Each rotor of a toy quadcopter has a drive unit at the end of its arm. This part holds that unit together. Datum: rotor axis, on the face where the landing foot joins; +x points to the craft's centre.

- Rotor bearings: two bronze bushes, 4.02 outside and 2 long, spanning z = -0.7 to 1.3 and 19.1 to 21.1. A washer, 5 outside, turns under the lower one and a collar, 4.6 outside, over the upper one; neither may rub on the housing.
- Motor: can 8.5 x 20, axis at x = 12.9, lower end at z = 1, shaft down. A 4.1 mm pinion on it must pass. The motor runs some 30 K warm.
- Gear wheel below: 22.9 in diameter, teeth up to z = -1.1.
- Arm: 3 mm square tube, 2 mm bore with wires, centreline z = 14.5, end at x = 26.
- Foot: its wall, 1.2 thick, is 26.4 outside round the rotor axis and 17.2 round the motor's. Legs stand at -x and ±y; screws, 1.2 mm, at (8.8, ±10.1).
- A 3 mm lamp looks down.
- Lift 0.54 N; landing 3.75 N on the foot, 14 N in a fall.
- Propeller: blades above z = 29, hub down to z = 23.5.

Gears of this size need true centres, so one ABS moulding holds both axes. The bush seats and the motor's bore are reamed afterwards, as moulded bores would not be exact enough.

The bushes sit in a central tube, each pressed against a shoulder 1.9 deep. They are 0.02 tight, a strain of 0.5 %. The motor's tube is reamed to 8.5 as a guide, and its foot to 8.46, to grip the can. A foot of 8.4 would grip harder, but 0.1 on 8.4 is a strain of 1.2 %, more than ABS bears for good: in time the foot would slacken or crack. At 8.46 it is 0.04 tight, a strain of 0.5 %. Warmth takes 0.02 of those 0.04, so a drop of epoxy at the tube's rim holds the can as well. Windows at the foot let air in, and a 5.6 hole passes the pinion.

The deck is a four-spoked wheel only 1 mm thick. Three spokes lie over the foot's legs, and each carries a tapered rib, 3.5 high at the bearing tube, that leads landings into it. A shallow ring under the deck centres the foot.

The arm enters a wedge-shaped socket 10 deep, formed by the mould's one slide. An open trough behind it takes wires and lamp. The lamp sits at x = 23, just clear of the deck's own tail, which reaches x = 21.5 and catches only what the lamp throws inward. At x = 20.8 the tail would catch more than half of the light. A loop stands on each side of the motor tube's top.

CAD program (CadQuery, mm):

```python
"""Pod housing."""

import math
import cadquery as cq

WALL = 0.9                            # ABS mouldings
DRAFT = 0.6
LEAD_IN = 0.3
GLUE_PLAY = 0.1                       # room for the adhesive in glued seats
ARM = 3
ARM_BORE = 2
ARM_Z = 44.5
DECK_Z = 30                           # underside of a pod, top of its foot
MODULE = 0.3
WHEEL_TEETH = 75
PINION_TEETH = 11
CENTRES = MODULE * (WHEEL_TEETH + PINION_TEETH) / 2
MOTOR_D = 8.5
BUSH_LENGTH = 2
BUSH_SEAT_D, SEAT_LEAD_IN, BUSH_PROUD = 4, 0.2, 0.1              # reamed; 0.5% of strain, which ABS bears for good
BUSH_SEAT = BUSH_LENGTH - BUSH_PROUD               # pressed home on its shoulder, a bush keeps washer and collar off the housing
POD_D, POD_TAIL_D, DECK = 26.4, 17.2, 1
POD_WINDOW_D, POD_HUB_D, POD_SPOKE = 18, 8, 2.2
SPOKE_RIBS, SPOKE_RIB = 3, 3.5                     # a tapered rib over each leg of the foot, and its height at the bearing tube
SPIGOT, SPIGOT_PLAY = 0.6, 0.1                     # pilot for the foot
TUBE_D, TUBE_BORE, TUBE_TOP = 6.2, 3.7, 21
MOTOR_TUBE_D, MOTOR_TUBE_TOP, PINION_HOLE_D = 10.7, 22, 5.6
MOTOR_BORE, DRILL_POINT = 8.5, 118                 # reamed: it guides the can
MOTOR_GRIP_D, MOTOR_GRIP_TOP = 8.46, 5             # the seat's foot, reamed too, grips the can at 0.5% of strain; epoxy at the rim helps when it is warm
LOOP_WIDTH, LOOP_SPAN, LOOP_Z, LOOP_ROUND, LOOP_ROOT = 5.6, 14.8, 19.5, 1.8, 5.15      # a loop each side of the tube's top, over a slot in the deck
LOOP_EYE = (3.2, 1)
VENT_WIDTH, VENT_DEPTH, VENT_TOP = 3.6, 3.4, 3.8
SOCKET_ROOT = (16.2, 3.7, 10.3, MOTOR_TUBE_TOP - 0.4)      # x, half width, underside, top
SOCKET_END = (36, 2.6, 11.9, 17.1)
ARM_END, ARM_SEAT = 26, 3.06                       # where the arm stops in the socket, and the seat's width there
TROUGH_FROM, TROUGH_TO, TROUGH_WIDTH, TROUGH_Z = 18.2, 25, (4.8, 4.2), 12      # wire trough
GROOVE_WIDTH, NOTCH_Z = 3, 21
LED_X = 23                                         # the lamp looks down, past the deck's tail
LUG_AT, LUG_D = (8.8, 10.1), 2.8                   # screws of the foot
FOOT_WALL = 1.2
LED_D = 3
FOOT_SCREW = (1.2, 4, 2.3, 1)
SCREW_PLAY = 0.2
LUGS = [(LUG_AT[0], side * LUG_AT[1]) for side in (1, -1)]


def lean(height, angle=DRAFT):
    """How far a drafted wall moves in over its height."""
    return height * math.tan(math.radians(angle))


def profile(points, x=0):
    """A closed outline on the upright XZ plane, its origin at x."""
    return cq.Workplane("XZ", origin=(x, 0, 0)).polyline(points).close()


def pod_outline():
    """The drop shape round wheel and pinion."""
    big, small = POD_D / 2, POD_TAIL_D / 2
    sin = (big - small) / CENTRES
    cos = math.sqrt(1 - sin * sin)
    a, b = (big * sin, big * cos), (CENTRES + small * sin, small * cos)
    return (
        cq.Workplane("XY")
        .moveTo(*a)
        .threePointArc((-big, 0), (a[0], -a[1]))
        .lineTo(b[0], -b[1])
        .threePointArc((CENTRES + small, 0), b)
        .close()
    )


def socket_section(x, half, low, high):
    top = half - lean(high - low, 1)
    points = [(-half, low), (half, low), (top, high), (-top, high)]
    return cq.Wire.makePolygon([cq.Vector(x, y, z) for y, z in points], close=True)


def arm_seat():
    """The square seat of the arm with its lead-in, and the way for the wires behind it."""
    mouth = cq.Plane(origin=(SOCKET_END[0], 0, ARM_Z - DECK_Z), xDir=(0, 1, 0), normal=(-1, 0, 0))
    depth = SOCKET_END[0] - ARM_END
    width, flare, way = ARM_SEAT + 2 * lean(depth), ARM + 2 * LEAD_IN, ARM_BORE + LEAD_IN
    return (
        cq.Workplane(mouth).rect(width, width).extrude(depth, taper=DRAFT)
        .union(cq.Workplane(mouth).rect(flare, flare).extrude(2 * LEAD_IN, taper=45))
        .union(cq.Workplane(mouth).rect(way, way).extrude(SOCKET_END[0] - TROUGH_TO + 0.1))
    )


def loop_outline(grow=0):
    loops = (
        cq.Sketch()
        .rect(LOOP_WIDTH + 2 * grow, LOOP_SPAN + 2 * grow)
        .vertices()
        .fillet(LOOP_ROUND + grow)
    )
    return cq.Workplane("XY", origin=(CENTRES, 0, 0)).placeSketch(loops)


def pod_vents():
    """The room under the two loops, down through the deck, and the cooling windows at the motor tube's foot."""
    windows = (
        cq.Workplane("XY")
        .pushPoints([(CENTRES, side * MOTOR_TUBE_D / 2) for side in (1, -1)])
        .rect(VENT_WIDTH, VENT_DEPTH)
        .extrude(VENT_TOP, taper=1)
    )
    return (
        loop_outline(lean(MOTOR_TUBE_TOP) + 0.05).extrude(LOOP_Z, taper=DRAFT)
        .cut(cq.Solid.makeCone(LOOP_ROOT, LOOP_ROOT + lean(LOOP_Z), LOOP_Z, cq.Vector(CENTRES, 0, 0)))
        .union(windows)
    )


def spoke_rib():
    """Along +x. It leads a leg's landing load from the deck's rim into the bearing tube."""
    start, end = TUBE_D / 2 - LEAD_IN, (POD_D - FOOT_WALL) / 2
    return (
        cq.Workplane("XY", origin=(0, 0, DECK))
        .rect(POD_D, WALL + 2 * lean(SPOKE_RIB))
        .extrude(SPOKE_RIB, taper=DRAFT)
        .intersect(profile([(start, DECK), (end, DECK), (start, DECK + SPOKE_RIB)]).extrude(WALL, both=True))
    )


seat, bore, lamp = BUSH_SEAT_D / 2, TUBE_BORE / 2, (LED_D + GLUE_PLAY) / 2

# Deck: a four-spoked wheel over the gear, with the pilot for the foot
pod = pod_outline().extrude(DECK)
pod = pod.union(cq.Workplane("XY").pushPoints(LUGS).circle(LUG_D / 2).extrude(DECK))

rim, slope = POD_D / 2 - FOOT_WALL - SPIGOT_PLAY, lean(SPIGOT, 10)
down = cq.Vector(0, 0, -1)
pilot = (
    profile([(rim - 1, 0), (rim, 0), (rim - slope, -SPIGOT), (rim - 1 + slope, -SPIGOT)])
    .revolve(360, (0, 0, 0), (0, 1, 0))
    .cut(cq.Solid.makeCone(POD_TAIL_D / 2, POD_TAIL_D / 2 + slope, SPIGOT, cq.Vector(CENTRES, 0, 0), down))
)
pod = pod.union(pilot)
pod = pod.union(cq.Solid.makeCone(TUBE_D / 2, TUBE_D / 2 - slope, SPIGOT, cq.Vector(0, 0, 0), down))

windows = (
    cq.Sketch()
    .circle(POD_WINDOW_D / 2)
    .circle(POD_HUB_D / 2, mode="s")
    .rect(POD_D, POD_SPOKE, mode="s")
    .rect(POD_SPOKE, POD_D, mode="s")
    .push([(CENTRES, 0)])
    .circle(MOTOR_TUBE_D / 2 + 0.4, mode="s")
    .reset()
    .vertices()
    .fillet(0.6)
)
pod = pod.cut(cq.Workplane("XY").placeSketch(windows).extrude(DECK))
for i in range(SPOKE_RIBS):
    pod = pod.union(spoke_rib().rotate((0, 0, 0), (0, 0, 1), 90 * (i + 1)))

# Bearing tube, motor tube with its loops, the rib between them, and the arm's socket
pod = pod.union(cq.Solid.makeCone(TUBE_D / 2, TUBE_D / 2 - lean(TUBE_TOP), TUBE_TOP))
pod = pod.union(
    cq.Solid.makeCone(MOTOR_TUBE_D / 2, MOTOR_TUBE_D / 2 - lean(MOTOR_TUBE_TOP), MOTOR_TUBE_TOP, cq.Vector(CENTRES, 0, 0))
)
pod = pod.union(loop_outline(lean(MOTOR_TUBE_TOP)).extrude(MOTOR_TUBE_TOP, taper=DRAFT))
pod = pod.cut(pod_vents())
pod = pod.cut(
    cq.Workplane("XY", origin=(0, 0, LOOP_Z))
    .pushPoints([(CENTRES, side * (LOOP_SPAN - LOOP_EYE[1] - 2 * WALL) / 2) for side in (1, -1)])
    .slot2D(*LOOP_EYE)
    .extrude(MOTOR_TUBE_TOP - LOOP_Z)
)
pod = pod.union(
    cq.Workplane("XY", origin=(CENTRES / 2, 0, DECK))
    .rect(CENTRES, WALL + 2 * lean(TUBE_TOP))
    .extrude(TUBE_TOP - DECK - 1, taper=DRAFT)
)
pod = pod.union(cq.Solid.makeLoft([socket_section(*SOCKET_ROOT), socket_section(*SOCKET_END)]))

# Seats of the two bushes
low, high = BUSH_SEAT - SPIGOT, TUBE_TOP - BUSH_SEAT
pod = pod.cut(
    profile([(0, -SPIGOT), (seat + SEAT_LEAD_IN, -SPIGOT), (seat, SEAT_LEAD_IN - SPIGOT), (seat, low), (bore - lean(high - low), low),
             (bore, high), (seat, high), (seat, TUBE_TOP - SEAT_LEAD_IN), (seat + SEAT_LEAD_IN, TUBE_TOP), (0, TUBE_TOP)])
    .revolve(360, (0, 0, 0), (0, 1, 0))
)

# Seat of the 8520 motor, whose edge stands in the drill's cone, and the hole that its pinion passes
can, grip, hole = MOTOR_BORE / 2, MOTOR_GRIP_D / 2, PINION_HOLE_D / 2
cone = [(r, DECK + lean(r - MOTOR_D / 2 + LEAD_IN, 90 - DRILL_POINT / 2)) for r in (hole, grip)]
step = [(grip, MOTOR_GRIP_TOP), (can, MOTOR_GRIP_TOP + LEAD_IN)]
pod = pod.cut(
    profile([(0, -SPIGOT), (hole, -SPIGOT), *cone, *step, (can, MOTOR_TUBE_TOP - SEAT_LEAD_IN), (can + SEAT_LEAD_IN, MOTOR_TUBE_TOP),
             (0, MOTOR_TUBE_TOP)], x=CENTRES)
    .revolve(360, (0, 0, 0), (0, 1, 0))
)

# Wire notch, wire trough with the lamp's seat, and the groove that cores the socket's back
pod = pod.cut(
    cq.Workplane("XY", origin=((CENTRES + TROUGH_TO) / 2, 0, NOTCH_Z))
    .rect(TROUGH_TO - CENTRES - 2, GROOVE_WIDTH)
    .extrude(3, taper=-3)
)
root, tip = (width / 2 for width in TROUGH_WIDTH)
trough = (
    cq.Sketch()
    .polygon([(TROUGH_FROM, -root), (TROUGH_TO, -tip), (TROUGH_TO, tip), (TROUGH_FROM, root), (TROUGH_FROM, -root)])
    .vertices()
    .fillet(0.6)
)
pod = pod.cut(
    cq.Workplane("XY", origin=(0, 0, TROUGH_Z))
    .placeSketch(trough)
    .extrude(MOTOR_TUBE_TOP - TROUGH_Z, taper=-DRAFT)
)
pod = pod.cut(
    cq.Workplane("XY", origin=((TROUGH_FROM + SOCKET_END[0]) / 2 + 2, 0, SOCKET_END[3] + 0.2))
    .rect(SOCKET_END[0] - TROUGH_FROM, GROOVE_WIDTH)
    .extrude(5, taper=-3)
)
pod = pod.cut(
    cq.Workplane("XY", origin=(LED_X, 0, SOCKET_ROOT[2])).circle(lamp).extrude(TROUGH_Z - SOCKET_ROOT[2])
)
pod = pod.cut(cq.Solid.makeCone(lamp, lamp + LEAD_IN / 2, LEAD_IN, cq.Vector(LED_X, 0, TROUGH_Z - LEAD_IN)))
pod = pod.cut(arm_seat())
pod = pod.cut(
    cq.Workplane("XY").pushPoints(LUGS).circle((FOOT_SCREW[0] + SCREW_PLAY) / 2).extrude(DECK)
)

result = pod
```
